This panel carries the bottle connections on the left side of a bench instrument, 500 a year.

Measure x inward from the machine's side, y rearward from the front floor stud, z from the floor. M4 studs stand at x 24, y 0 and 171. A shelf rests on the panel at z 103 and is held by M4 screws, from above, at x 24, y 67 and 127.

Five liquid couplers at z 18 and five level sockets at z 47 have 12 mm threads; both rows lie at y 19, 52, 82, 112 and 142. Couplers stand 11 mm out and must not pass the machine's side. Four air couplers at z 83, y 52 to 142, have 15 mm hexagons and seal directly on an air block behind the panel; two M4 screws at y 67 and 127 hold that block.

The cover's opening spans y 0 to 158, up to z 96. Hands push the couplers with up to 50 N. Splashes occur.

The panel is a folded channel of 1.5 mm galvanised steel, laser-cut and bent. Its face lies 11 mm inside the machine's side, so the couplers end flush. It is 188 mm long and 103 high, and closes the cover's opening beyond both ends.

A push of 50 N at the air couplers, 83 mm up, would bend a panel held only at its foot with 4.2 N m. A second flange along the top is therefore screwed to the shelf, through two clinch nuts. That flange is cut away at both ends, so a socket can come straight down onto the foot's nuts.

Liquid couplers and level sockets get 12.2 mm holes. The air couplers get 22 mm windows instead, which let their hexagons through to seal on the block; the sheet is no part of the air joint. Between a window and the nearest block screw 1.75 mm of steel remains, the narrowest web.

The model, in FreeCAD:

```python
"""Fluid panel. x is the brief's; the front floor stud lies at y = 318 here, and the floor at z = 17."""

import FreeCAD as App
import Part
from FreeCAD import Vector

FOOT_H = 15
CHASSIS_T = 2
PANEL_T = 1.5
FLOOR_Z = FOOT_H + CHASSIS_T
LIP, LIP_SCREW = 21, 13  # a panel's foot, and its studs, from the panel's outer face
FLUID_PANEL_X, FLUID_PANEL_Y, FLUID_LIP_Y, FLUID_STUD_Y = 11, (308, 496), (326, 481), (318, 489)
SHELF_Z = 120
VALVE_PITCH = 30
GALLERY_Z = 18
COUPLER_Y, WASTE_Y, LEVEL_Z, AIR_Z, COUPLER_D, AIR_WINDOW, AIR_SCREW_Y = 415, 337, 64, 100, 12, 22, (-30, 30)
CLEAR = {3: 3.4, 4: 4.5, 5: 5.5}
CLINCH = {3: (4.2, 6.3, 1.5), 4: (5.4, 7.9, 2), 5: (6.4, 8.7, 2)}  # hole, body, height
UP = Vector(0, 0, 1)
LEFT = Vector(-1, 0, 0)


def row(count, pitch, middle=0):
    return [middle + (k - (count - 1) / 2) * pitch for k in range(count)]


def level(points, z):
    return [(x, y, z) for x, y in points]


VALVE_Y = row(4, VALVE_PITCH)
PORT_LEVEL = FLOOR_Z + GALLERY_Z
INLET_Y = [COUPLER_Y + y for y in VALVE_Y]
FLUID_PANEL_FEET = [(FLUID_PANEL_X + LIP_SCREW, y) for y in FLUID_STUD_Y]
SHELF_SEATS = [(FLUID_PANEL_X + LIP_SCREW, y) for y in (385, 445)]


def brick(xs, ys, zs):
    sizes = [abs(b - a) for a, b in (xs, ys, zs)]
    return Part.makeBox(*sizes, Vector(min(xs), min(ys), min(zs)))


def rounded(xs, ys, zs, r):
    """A brick with its two edges along y at the low x rounded."""
    block = brick(xs, ys, zs)
    middle = sum(ys) / 2
    edges = [e for e in block.Edges
             if abs(e.CenterOfMass.x - min(xs)) < 1e-3 and abs(e.CenterOfMass.y - middle) < 1e-3]
    return block.makeFillet(r, edges)


def drilled(mouths, d, depth, way=UP):
    """Cutters that go in from their mouths, against the way out."""
    return [Part.makeCylinder(d / 2, depth, Vector(*p), way * -1) for p in mouths]


x, lip = FLUID_PANEL_X, FLUID_PANEL_X + LIP

# bends of one thickness' radius
outside = rounded((x, lip), FLUID_PANEL_Y, (FLOOR_Z, SHELF_Z), 2 * PANEL_T)
inside = rounded((x + PANEL_T, lip + PANEL_T), FLUID_PANEL_Y, (FLOOR_Z + PANEL_T, SHELF_Z - PANEL_T), PANEL_T)
panel = outside.cut(inside)

cutters = []
for ys in zip(FLUID_PANEL_Y, FLUID_LIP_Y):  # a socket passes the top lip, to the nuts
    cutters.append(brick((x, lip), ys, (SHELF_Z - 3 * PANEL_T, SHELF_Z)))
cutters += drilled([(x, y, z) for y in (WASTE_Y, *INLET_Y) for z in (PORT_LEVEL, LEVEL_Z)], COUPLER_D + 0.2, PANEL_T, LEFT)
cutters += drilled([(x, y, AIR_Z) for y in INLET_Y], AIR_WINDOW, PANEL_T, LEFT)  # the air couplers seal on the block itself
cutters += drilled([(x, COUPLER_Y + y, AIR_Z) for y in AIR_SCREW_Y], CLEAR[4], PANEL_T, LEFT)
cutters += drilled(level(FLUID_PANEL_FEET, FLOOR_Z + PANEL_T), CLEAR[4], PANEL_T)
cutters += drilled(level(SHELF_SEATS, SHELF_Z), CLINCH[4][0], PANEL_T)

result = panel.cut(cutters).removeSplitter()
Part.show(result)
```
